- One sheet of a servo rotor's core, which carries the magnets and drives the shaft. Datum: shaft axis, with the shaft's slot toward −X.
- Shaft: seat Ø11.04, with a slot 3 mm wide whose flat floor is 4.6 mm from the axis. The core is bonded on without backlash.
- Magnets: six arcs at 60° spacing, the first centred on +X, with 9 mm inner radius, 48° width and 2.5 mm thickness. They are glued on and must keep their spacing while the glue cures.
- Three packs, each 15 mm long, sit one behind another. Each leaves the press as one piece, closed by an end sheet with Ø1.2 holes.
- Peak torque: 1 N m a pack, both ways, at up to 6,000 rpm.
- 130,500 sheets a year.

Magnets need a true round seat and the shaft a sure drive, and a stamped sheet gives both without machining. It is M400-50A, 0.5 mm thick; 29 of them plus one end sheet make a pack.

The core is 18 mm across, to suit the magnets. Six ribs, 1.8 mm wide and 0.6 mm high, stand in the 1.88 mm gaps between the arcs and space them until the glue holds.

The bore is 11.1 mm, which leaves 0.03 mm all round for the bonding compound. A tab 2.95 mm wide enters the shaft's slot and stops 0.1 mm above its floor. It sets the pack's angle and backs up the bond.

Three half-sheared studs at 7.3 mm radius, about the middle of the 3.45 mm wide ring, press each sheet into the one before. Spaced at 120°, they do not upset the balance.

CAD program (OpenSCAD, mm):

```openscad
// Rotor lamination.

$fn = 96;

SHEET = 0.5;
STUD_D = 1.2;
STUD_H = 0.25;
STUD_GRIP = 0.02;
CORE_BORE = 11;
DRIVE_SLOT_W = 3;
DRIVE_SLOT_R = 4.6;
CORE_PLAY = 0.1;
TAB_PLAY = 0.05;
CORE_D = 18;
POLES = 6;
RIB_W = 1.8;
RIB_H = 0.6;
STUD_R = 7.3;
eps = 0.01;

function polar(r, angle) = [r * cos(angle), r * sin(angle)];

ROTOR_STUDS = [for (k = [0:2]) polar(STUD_R, 120 * k)];

module rounded_rectangle(w, h, r) {
    offset(r) square([w - 2 * r, h - 2 * r], center = true);
}

module rotor_outline() {
    difference() {
        union() {
            circle(d = CORE_D);
            // Ribs that space the magnets while their glue cures
            for (k = [0:POLES - 1])
                rotate(180 / POLES + k * 360 / POLES)
                    translate([CORE_D / 2, 0])
                        rounded_rectangle(2 * RIB_H, RIB_W, RIB_H / 2);
        }
        circle(d = CORE_BORE + CORE_PLAY);
    }
    // Tab in the shaft's drive slot
    tab_l = 2;
    translate([-DRIVE_SLOT_R - CORE_PLAY - tab_l / 2, 0])
        rounded_rectangle(tab_l, DRIVE_SLOT_W - TAB_PLAY, RIB_H / 2);
}

difference() {
    union() {
        linear_extrude(SHEET) rotor_outline();
        for (p = ROTOR_STUDS)
            translate(p) cylinder(d = STUD_D + STUD_GRIP, h = SHEET + STUD_H);
    }
    for (p = ROTOR_STUDS)
        translate([p.x, p.y, -eps]) cylinder(d = STUD_D, h = STUD_H + eps);
}
```
